In a robot joint's slipping brake clutch, two thin plates turn with the shaft and squeeze a loose disc between friction linings. On the shaft's axis, each plate fits a 24 mm shaft with two opposite flats, 22.4 mm across, and bears on a lining of 24 mm bore and 34 mm outside diameter. A wave spring with four crests presses the pack with 185 N; the clutch slips at 1.9 N m, shared equally by both plates. The plates must slide along the shaft as the linings wear. There is room to 38 mm diameter, in dry air inside a closed housing, and the yearly need is 9,000.

Half of 1.9 N m reaches the shaft through each plate. The shaft's flats are 8.6 mm long, but the plate turns a little on its clearance before two opposite corners touch it, 7.8 mm apart along the flats, so the drive force is about 950 / 7.8 = 122 N at each of them. A 1 mm steel plate carries that easily, and no spline is needed.

I laser cut it from 304 stainless sheet, since a rusty face would change the friction and plating could wear off. Tumbling removes burrs that would score the lining.

The outside is 34 mm, the same as the lining, so the whole friction face is supported. Steel 1 mm thick also spreads the spring's four crests over the soft lining.

The bore is 24.3 mm, with flats 22.7 mm across. This leaves 0.15 mm on each side, enough for the plate to slide after laser cutting, at the price of a little rotary play. Both faces are alike, so one plate serves either side of the pack.

The part in CadQuery (millimetres):

```python
"""Large pressure plate."""

import cadquery as cq

PRESSURE_PLATE = 1  # brake stack above the deck
CLUTCH_FACE = 5
LASER_PLAY = 0.15


class Joint:
    """One size of joint. Its z runs from the output seam to the cap, its x toward the branch."""

    def __init__(self, journal_r, flat):
        self.flat = flat
        self.tail_r = journal_r - 0.5
        self.clutch_r = self.tail_r + CLUTCH_FACE


LARGE = Joint(journal_r=12.5, flat=11.2)


def make_pressure_plate(j):
    """The shaft's two flats drive it."""
    flat_x = j.flat + LASER_PLAY + 1
    return (
        cq.Workplane("XY")
        .circle(j.clutch_r)
        .circle(j.tail_r + LASER_PLAY)
        .extrude(PRESSURE_PLATE)
        .pushPoints([(flat_x, 0), (-flat_x, 0)])
        .rect(2, j.tail_r)
        .extrude(PRESSURE_PLATE)
    )


result = make_pressure_plate(LARGE)
```
